- Supports one outer row of 128 needles on a wafer probe card, 300 cards a year.
- Datum: the middle of the tip row, at dowel-shoulder height. x runs back towards the wires, y along the row; all in mm. Tips stand at z = 10.5.
- An epoxy bed grips the needles. It needs a seat from x = 3 to 6.6, y = ±16.5, at z = 9.24 in front and falling backwards at 7°.
- Two dowels at (5.5, ±21.5): 9 bodies, spigots 6.99 across and 2 high, fixed in steel that expands 10e-6 per kelvin.
- M5 screws pass through them. Their 9.5 heads are covered by resin 11.5 across, which must not run off.
- Behind the bed, wires hang down to z = 4.8.
- Room: x = −0.6 to 14.4, y = ±34. Solder lands lie in front.
- Needles push down with 128 × 22 mN = 2.8 N; tips stay level within 20 µm.
- 20 to 85 °C.

The needles need a high, narrow seat, while the screws and wires need low ground. So the bar is a flat foot with a ridge, milled in one piece from 430 stainless and blackened.

The steel matches what the dowels stand in. An aluminium bar would outgrow their 43 mm spacing by 13e-6 × 65 × 43 = 0.036 mm, more than the 0.01 mm of play in the reamed 7 mm holes.

The foot is 14 × 61 mm and 4.5 mm thick, which keeps it 0.3 mm under the wires. Taken alone, it bends 2.8 × 43³ / (48 × 200,000 × 106) = 0.0002 mm under the needles. Its front edge lies at x = −0.5 mm: the resin reaches −0.25 mm, and the solder lands stay open.

The ridge is 3.6 mm wide and rises to 9.24 mm, with its top milled to the 7° slope. At 33 mm long it stops 0.25 mm short of the screw heads.

CAD program (OpenSCAD, mm):

```openscad
// Output bar.

$fn = 96;

CORNER_R = 1;
SPIGOT = 7;
LIFT = 0.5;  // air between this bar and the plate below it
TIP_H = 11;  // tips over that plate
INNER_X = 0.4;
SCREW_Y = 21.5;
RING_W = 14;
BAR_X = 6.5;  // x runs from its row of tips toward the tails
BAR_W = 14;
BAR_L = 61;
SCREW_X = 5.5;
BAR_T = 4.5;
SLOPE = 7;
TIP_LEAN = 6;
ARM = 3;  // free length
BED_W = RING_W / 2 - INNER_X - ARM;
BED_L = 33;
SEAT = 0.9;
eps = 0.01;

function knee_x(depth) = depth * tan(TIP_LEAN);

// z from the tip, on the slope that starts at a knee of this depth.
function on_slope(x, depth) = -depth - (x - knee_x(depth)) * tan(SLOPE);

SEAT_H = TIP_H - LIFT + on_slope(ARM, SEAT);  // front edge of the bed's seat, over the bar's underside

module foot() {
    linear_extrude(BAR_T)
        translate([BAR_X, 0])
            offset(r = CORNER_R)
                offset(delta = -CORNER_R)
                    square([BAR_W, BAR_L], center = true);
}

// Its top is the slope through the front edge of the seat.
module bed() {
    rotate([90, 0, 0])
        linear_extrude(BED_L, center = true)
            polygon([
                [ARM, 0],
                [ARM + BED_W, 0],
                [ARM + BED_W, SEAT_H - BED_W * tan(SLOPE)],
                [ARM, SEAT_H]
            ]);
}

difference() {
    union() {
        foot();
        bed();
    }
    for (y = [-SCREW_Y, SCREW_Y])
        translate([SCREW_X, y, -eps])
            cylinder(d = SPIGOT, h = BAR_T + 2 * eps);
}
```
